An air cylinder opens and shuts a pair of jaws through this crank; 40 are needed a year. Datum is the axis of its 20 mm keyed shaft, with x level toward the cylinder. With the jaws shut, the key (6 mm wide) points along x, and the cylinder's pin is 60 mm from the axis, 80 degrees above x. Opening turns everything 30 degrees further from x. The 16 mm pin turns in a bush 18 mm outside and 15 mm long, in a fork 16 mm wide. The crank lies against a gear hub 68 mm across, and four M8 screws on a 52 mm circle, at 45 degrees to the key, pass through into it. The cylinder pulls with 2,350 N and pushes with 2,510 N. Fully open, the jaws must rest on a fixed screw 45 mm from the axis, opposite the cylinder, its tip 9 mm below axis height.

One piece has to take the cylinder's pull and also meet the stop, so it gets an arm and a tail. I mill it from a C45 block and ream both eyes in one set-up, which keeps pin and shaft parallel.

It is 15 mm thick, the bush's length, and has 0.5 mm on each side in the fork. The middle is a 68 mm round that matches the gear hub and gives the four 9 mm screw holes their seat. From it the arm narrows to an eye of 15 mm radius, with 6 mm round the bush. Where the arm leaves the round it is about 36 mm wide: 2,350 N x 26 mm bends it with some 19 MPa.

The tail is 18 mm wide, so its underside lies 9 mm below the axis and level when the jaws are fully open. Its end reaches 55 mm, past the screw at 45 mm. There the opening push comes to about 3.0 kN, and the tail's root sees some 40 MPa.

CAD program (OpenSCAD, mm):

```openscad
// Crank. As it stands when shut; the tail lies level on the stop screw when the jaws are fully open.

$fn = 180;
eps = 0.01;

SIDES = [-1, 1];
CLEARANCE = 9;  // for M8
KEY_WIDTH = 5 + 1;
KEY_IN_HUB = 2.8;
LEAD_IN = 0.5;  // chamfer at the mouth of each H7 bore
JAW_SHAFT = 20;
JAW_SWING = 30;
JAW_HUB = 68;
LEVER_CIRCLE = 52;
CRANK = 60;
CRANK_SHUT = 80;
CRANK_T = 15;
CRANK_ROOT = 22;
CRANK_EYE = 15;
CRANK_TAIL = [46, 18];
PIN_BORE = 18;
HUB_FILLET = 6.5;

function polar(r, angle) = r * [cos(angle), sin(angle)];

CRANK_PIN = polar(CRANK, CRANK_SHUT);  // within about 2 degrees of square to the cylinder's rod when the jaws are shut

module plan() {
    offset(r = -HUB_FILLET) offset(delta = HUB_FILLET) {
        hull() {
            circle(CRANK_ROOT);
            translate(CRANK_PIN) circle(CRANK_EYE);
        }
        hull() {
            circle(d = CRANK_TAIL[1]);
            translate(polar(CRANK_TAIL[0], 180 - JAW_SWING)) circle(d = CRANK_TAIL[1]);
        }
        circle(d = JAW_HUB);
    }
}

module plain(d) {
    translate([0, 0, -eps]) cylinder(d = d, h = CRANK_T + 2 * eps);
}

module fit(d) {
    plain(d);
    translate([0, 0, CRANK_T - LEAD_IN])
        cylinder(r1 = d / 2, r2 = d / 2 + LEAD_IN + eps, h = LEAD_IN + eps);
}

module keyway(d) {
    translate([0, -KEY_WIDTH / 2, -eps])
        cube([d / 2 + KEY_IN_HUB, KEY_WIDTH, CRANK_T + 2 * eps]);
}

difference() {
    linear_extrude(CRANK_T) plan();
    fit(JAW_SHAFT);
    translate(CRANK_PIN) fit(PIN_BORE);
    for (i = SIDES, j = SIDES)
        translate([i, j] * LEVER_CIRCLE / sqrt(2) / 2) plain(CLEARANCE);
    keyway(JAW_SHAFT);
}
```
